A motor lifts out of a robot's turret through an opening in its sloping back. Design the lid for it.

Coordinates lie in the seat, x across and y along. The opening is 151 mm wide and runs from y −161 to +36, with its corners cut off. The as-cast seat around it is 196 mm wide and runs from y −182 to +57, with cut corners as well. It has ten M6 threads at (±45, 47), (±85, 10), (±84, −65), (±83, −140) and (±45, −172). A rubber gasket, 4 mm thick and about 22 mm wide, lies between and must be squeezed by a fifth. The screw at (−85, 10) also holds a hose clip.

Inside is purge air at up to 40 mbar; outside are solvent vapour, paint and washing water, IP65. Fitters remove the lid with hand tools. One per robot, 40 a year.

Air pressure hardly loads this lid: 40 mbar on the opening is about 110 N, shared by ten screws. The gasket is what it has to press evenly.

A flat plate is enough, laser cut from S235 and painted. Its outline follows the seat at 192 × 239 mm, with the corners cut, so it stays 2 mm inside the casting's edge at the sides and lies flush with it at the two ends. The ten holes are 6.6 mm.

Thickness follows from the widest gap between screws, 90 mm. At a gasket pressure of 1 MPa over a 22 mm strip, a 4 mm plate held at the screws bows by about 0.15 mm. The gasket is squeezed by 0.8 mm, so it stays tight between them.

There are no ribs or folded edges. Water runs off the slope, and the hose clip finds a flat place under its screw.

CAD program (FreeCAD, mm):

```python
"""Hatch."""

import FreeCAD as App
import Part
from FreeCAD import Vector

CLEARANCE = {3: 3.4, 4: 4.5, 5: 5.5, 6: 6.6, 8: 9, 10: 11, 12: 13.5, 16: 17.5, 20: 22}
HATCH_T = 4
HATCH_OUTLINE = [(-96, 0), (-92, -152), (-62, -182), (62, -182), (92, -152), (96, 0), (94, 30), (66, 57), (-66, 57), (-94, 30)]
HATCH_SCREWS = [(side * x, y) for x, y in ((45, 47), (85, 10), (84, -65), (83, -140), (45, -172)) for side in (1, -1)]


def outline_face(points):
    corners = [Vector(x, y, 0) for x, y in points]
    return Part.Face(Part.makePolygon(corners + corners[:1]))


t = HATCH_T

plate = outline_face(HATCH_OUTLINE).extrude(Vector(0, 0, t))
holes = [Part.makeCylinder(CLEARANCE[6] / 2, t + 2, Vector(x, y, -1)) for x, y in HATCH_SCREWS]

result = plate.cut(holes)
Part.show(result)
```
